This bracket carries two capacitors and a connector beside a car radio and is their path to earth. From the first of three M6 bosses the others lie 43.5 mm back and 14.5 mm down, and 82.5 mm back and 47 mm down; a flange 56.5 mm forward has a 12 mm high slot, centred 5.5 mm above the first bolt and running from 4.8 to 9.8 mm behind the boss faces, which must catch that end. On a surface 15.5 mm straight above the first bolt, two M5 screws with 9 mm square nuts clamp 20.5 mm wide earth tabs 14.3 and 38.3 mm out, the tabs stepping down 11 mm forward of the screws, and 59.5 mm out a clip needs an 8.2 mm hole crossed by a 16.5 x 3.5 mm fore-and-aft slot; a plug pushes forward there with 40 N, 58.5 mm out and 12 mm below the surface, and 50,000 are needed a year.

Plate, arm and leg are one stamping in 1.2 mm DC01 steel, zinc plated; 50,000 a year pays for a progressive die and a form die.

The 20 mm strip falls at 40 degrees behind the arm, the line between the second and third bosses. Unbroken rims, 3.3 mm deep, make it about five times as stiff as flat sheet.

The arm stands over the first bolt, so the push enters the plate beside a fixing. At the relief by its root, 40 N × 54 mm on a section 20.4 x 1.2 mm gives 26 MPa in the arm's plane. A 2 mm lip stiffens the back edge and a 1 mm dent the root bend. The front edge lies 10.5 mm before the screws, 0.5 mm short of the tabs' steps.

The leg steps across to the slot and narrows to an 11 mm tongue, whose inner face lies 5 mm behind the boss faces, just inside the slot. Its tip is bent away to lead it in, and a bead runs along the leg into the step.

The part in FreeCAD (millimetres):

```python
"""Bracket. x = 0 is the plate's outer face, which lies on the bosses; the arm runs out to -x.
y = 0 is the arm's front edge, 10.5 mm forward of the first bolt; +y points back.
z = 0 is the arm's top, 15.5 mm above that bolt."""

import FreeCAD as App
import Part
from FreeCAD import Vector
from math import copysign, cos, radians, sin, sqrt, tan

SHEET, BEND_R = 1.2, 0.8
FOLD = SHEET + BEND_R
PLATE_Y, RIM, LOW_GAP = -24.5, 3.3, 1
PLATE_W, FLARE = 20, 8  # the lower edge falls away under the arm
SLOPE, NOSE_SLOPE = 40, 15
TOP_RUNS = [(57, 0), (101, SLOPE), (12, NOSE_SLOPE)]  # length and fall of each stretch of the edge
LOW_RUNS = [(61, FLARE), (69, SLOPE), (16, NOSE_SLOPE)]
TOP_RADII, LOW_RADII = (6, 40), (25, 40)  # of the knee and of the curve into the nose
NOSE_L, NOSE_R = 16, 3
ARM_L, ARM_W, ARM_R, NOTCH_R = 68.5, 23.5, 2.5, 1.5
LIP_H, LIP_GAP, LIP_R = 2, 5.5, 1
KEY_X, KEY_D, KEY_L, KEY_W = -59.5, 8.2, 16.5, 3.5
ROW_Y, SCREW_X, PITCH = 10.5, -14.3, 24
DENT_W, DENT_H, DENT_ANGLE = 10, 1, 55  # a dent stiffens the arm's root bend
DENT_L = 8  # it runs out under the tab
BOLT_D, BOLTS = 6.6, [(ROW_Y, -15.5), (54, -30), (93, -62.5)]
SCREW_XS = [SCREW_X, SCREW_X - PITCH]
SCREW_HOLE = 6
STEP_X, STEP_AT = 4.5, -26
LEG_PATH = [(-SHEET / 2, PLATE_Y), (-SHEET / 2, STEP_AT), (STEP_X, STEP_AT), (STEP_X, -37), (5.6, -42.5), (5.6, -51.5), (8.5, -56.5)]
TONGUE_W, TONGUE_R, SHOULDER_Y, SHOULDER_L = 11, 3, -43, 2.5  # the tongue hooks into a slot of the car
BEAD_L, BEAD_W, BEAD_H = 9.5, 4, 0.8  # a bead runs along the leg into its step


def walk(start, runs):
    """Corners (y, z) of an edge that goes on by runs of length and fall."""
    points = [start]
    for length, fall in runs:
        points.append(points[-1] + Vector(0, length * cos(radians(fall)), -length * sin(radians(fall))))
    return points


TOP_EDGE = walk(Vector(0, PLATE_Y, -FOLD), TOP_RUNS)
LOW_EDGE = walk(Vector(0, PLATE_Y + LOW_GAP, FOLD - PLATE_W), LOW_RUNS)
NOSE = walk(LOW_EDGE[-1], [(NOSE_L, NOSE_SLOPE)])[-1]


def rounded(points, radii):
    """Line through the points, each corner on the way rounded by its radius (0 keeps it sharp)."""
    edges, last = [], points[0]
    for before, corner, after, radius in zip(points, points[1:], points[2:], radii):
        if radius == 0:
            edges.append(Part.makeLine(last, corner))
            last = corner
            continue
        back, on = (before - corner).normalize(), (after - corner).normalize()
        half = back.getAngle(on) / 2
        start = corner + back * (radius / tan(half))
        end = corner + on * (radius / tan(half))
        crown = corner + (back + on).normalize() * (radius / sin(half) - radius)
        edges += [Part.makeLine(last, start), Part.Arc(start, crown, end).toShape()]
        last = end
    edges.append(Part.makeLine(last, points[-1]))
    return Part.Wire(edges)


def bent_section(middle, axis, thickness, radius):
    """Section, square to the axis, of a sheet whose middle runs through the points."""
    runs = [(b - a).normalize() for a, b in zip(middle, middle[1:])]
    normals = [axis.cross(run) for run in runs]
    bends = list(zip(normals, normals[1:]))
    shifts = [normals[0]] + [(m + n) * (1 / (1 + m.dot(n))) for m, n in bends] + [normals[-1]]
    left = [p + s * (thickness / 2) for p, s in zip(middle, shifts)]
    right = [p - s * (thickness / 2) for p, s in zip(middle, shifts)]
    turns = [copysign(thickness / 2, m.cross(n).dot(axis)) for m, n in bends]
    left_radii = [radius + thickness / 2 - turn for turn in turns]
    right_radii = [radius + thickness / 2 + turn for turn in turns]
    return rounded(left + right[::-1] + left[:1], left_radii + [0, 0] + right_radii[::-1] + [0])


def symmetric(half):
    """Outline from its right half."""
    return half + [(-x, y) for x, y in half[::-1]]


def polygon(points):
    """Closed wire with straight edges."""
    return Part.makePolygon(points + points[:1])


def edge_near(shape, point):
    """The edge whose middle is nearest to the point."""
    return min(shape.Edges, key=lambda edge: edge.CenterOfMass.distanceToPoint(point))


def dent(inset):
    """What the dent displaces at the outer face (inset 0) or at the inner face (inset SHEET)."""
    floor, high = -DENT_H - inset, 1.5 * DENT_H
    path = rounded(
        [Vector(-2 * DENT_L, ROW_Y, floor), Vector(floor, ROW_Y, floor), Vector(floor, ROW_Y, -2 * DENT_L)],
        [FOLD - inset],
    )
    half = DENT_W / 2 + inset * tan(radians(DENT_ANGLE / 2))
    outline = symmetric([(half, 0), (half + high / tan(radians(DENT_ANGLE)), high)])
    profile = polygon([Vector(-2 * DENT_L, ROW_Y + y, floor + z) for y, z in outline])
    reach = DENT_L + inset * sqrt(2)
    corners = [(DENT_H, DENT_H), (-reach - DENT_H, DENT_H), (DENT_H, -reach - DENT_H)]
    end = Part.Face(polygon([Vector(x, ROW_Y - 2 * DENT_L, z) for x, z in corners])).extrude(Vector(0, 4 * DENT_L, 0))
    return path.makePipeShell([profile], True, False).common(end)


def bead(inset):
    """What the leg's bead displaces at the outer or at the inner face."""
    face_x, round_y = STEP_X + SHEET / 2 - inset, STEP_AT - BEAD_L + BEAD_W / 2
    half = [(BEAD_W / 2, 0), (BEAD_W / 2 - BEAD_H, BEAD_H)]

    def section(outline):
        return Part.Face(polygon([Vector(face_x - h, round_y, z - PLATE_W / 2) for z, h in outline]))

    straight = section(symmetric(half)).extrude(Vector(0, STEP_AT + SHEET / 2 - inset - round_y, 0))
    round_end = section([(0, 0)] + half + [(0, BEAD_H)]).revolve(
        Vector(face_x, round_y, -PLATE_W / 2), Vector(1, 0, 0), 180
    )
    return straight.fuse(round_end).removeSplitter()


mid, leg_w = SHEET / 2, PLATE_W - 2 * FOLD
half = [(PLATE_Y, leg_w / 2), (SHOULDER_Y, leg_w / 2), (SHOULDER_Y - SHOULDER_L, TONGUE_W / 2), (LEG_PATH[-1][1] - SHEET, TONGUE_W / 2)]
leg_outline = Part.Face(
    polygon([Vector(-PLATE_W, y, z - PLATE_W / 2) for y, z in half + [(y, -z) for y, z in half[::-1]]])
).extrude(Vector(2 * PLATE_W, 0, 0))
leg_section = bent_section([Vector(x, y, -FOLD) for x, y in LEG_PATH], Vector(0, 0, 1), SHEET, BEND_R)
leg = Part.Face(leg_section).extrude(Vector(0, 0, -leg_w)).common(leg_outline)
tip_x, tip_y = LEG_PATH[-1]
leg = leg.makeFillet(
    TONGUE_R,
    [edge_near(leg, Vector(tip_x, tip_y, -PLATE_W / 2 + side * TONGUE_W / 2)) for side in (1, -1)],
)

plate_outline = rounded(
    TOP_EDGE + [NOSE] + LOW_EDGE[::-1] + [Vector(0, PLATE_Y, FOLD - PLATE_W), TOP_EDGE[0]],
    [*TOP_RADII, 0, NOSE_R, 0, *LOW_RADII[::-1], 0, 0],
)
bracket = Part.Face(plate_outline).extrude(Vector(-SHEET, 0, 0))
bracket = bracket.cut(
    [Part.makeCylinder(BOLT_D / 2, SHEET, Vector(-SHEET, y, z), Vector(1, 0, 0)) for y, z in BOLTS]
)
bracket = bracket.fuse(leg).removeSplitter()

# an unbroken rim along each edge
for edge, radii, side in ((TOP_EDGE, TOP_RADII, 1), (LOW_EDGE, LOW_RADII, -1)):
    along = (edge[1] - edge[0]).normalize()
    outward = along.cross(Vector(-side, 0, 0))
    corners = [(mid, -mid), (mid, FOLD - mid), (RIM, FOLD - mid)]
    section = bent_section(
        [edge[0] + Vector(-x, 0, 0) + outward * rise for x, rise in corners], along, SHEET, BEND_R
    )
    bracket = bracket.fuse(rounded(edge, radii).makePipeShell([section], True, False)).removeSplitter()

# arm, with the keyed hole for the connector's clip
arm = Part.makeBox(ARM_L - RIM, ARM_W - FOLD, SHEET, Vector(-ARM_L, 0, -SHEET))
arm = arm.makeFillet(ARM_R, [edge_near(arm, Vector(-ARM_L, 0, -mid))])
key_r = KEY_W / 2
key_low, key_high = ROW_Y - KEY_L / 2 + key_r, ROW_Y + KEY_L / 2 - key_r
key_slot = Part.Wire([
    Part.Arc(Vector(KEY_X + key_r, key_high, 0), Vector(KEY_X, key_high + key_r, 0), Vector(KEY_X - key_r, key_high, 0)).toShape(),
    Part.makeLine(Vector(KEY_X - key_r, key_high, 0), Vector(KEY_X - key_r, key_low, 0)),
    Part.Arc(Vector(KEY_X - key_r, key_low, 0), Vector(KEY_X, key_low - key_r, 0), Vector(KEY_X + key_r, key_low, 0)).toShape(),
    Part.makeLine(Vector(KEY_X + key_r, key_low, 0), Vector(KEY_X + key_r, key_high, 0)),
])
holes = [
    (KEY_X, ROW_Y, KEY_D),
    (-(RIM + LIP_GAP) / 2, ARM_W - FOLD, LIP_GAP - RIM),  # round relief between lip and rim
] + [(x, ROW_Y, SCREW_HOLE) for x in SCREW_XS]
for x, y, diameter in holes:
    arm = arm.cut(Part.makeCylinder(diameter / 2, SHEET, Vector(x, y, -SHEET)))
arm = arm.cut(Part.Face(key_slot).extrude(Vector(0, 0, -SHEET)))

bracket = bracket.fuse(arm).removeSplitter()
bracket = bracket.makeFillet(NOTCH_R, [edge_near(bracket, Vector(-RIM, 0, -mid))])

lip = [(ARM_W - FOLD - mid, -mid), (ARM_W - mid, -mid), (ARM_W - mid, LIP_H)]
lip_section = bent_section([Vector(-ARM_L, y, z) for y, z in lip], Vector(1, 0, 0), SHEET, BEND_R)
bracket = bracket.fuse(Part.Face(lip_section).extrude(Vector(ARM_L - LIP_GAP, 0, 0))).removeSplitter()
bracket = bracket.makeFillet(
    LIP_R, [edge_near(bracket, Vector(x, ARM_W - mid, LIP_H)) for x in (-ARM_L, -LIP_GAP)]
)

bracket = bracket.fuse(dent(SHEET)).fuse(bead(SHEET)).cut(dent(0)).cut(bead(0))

result = bracket.removeSplitter()
Part.show(result)
```
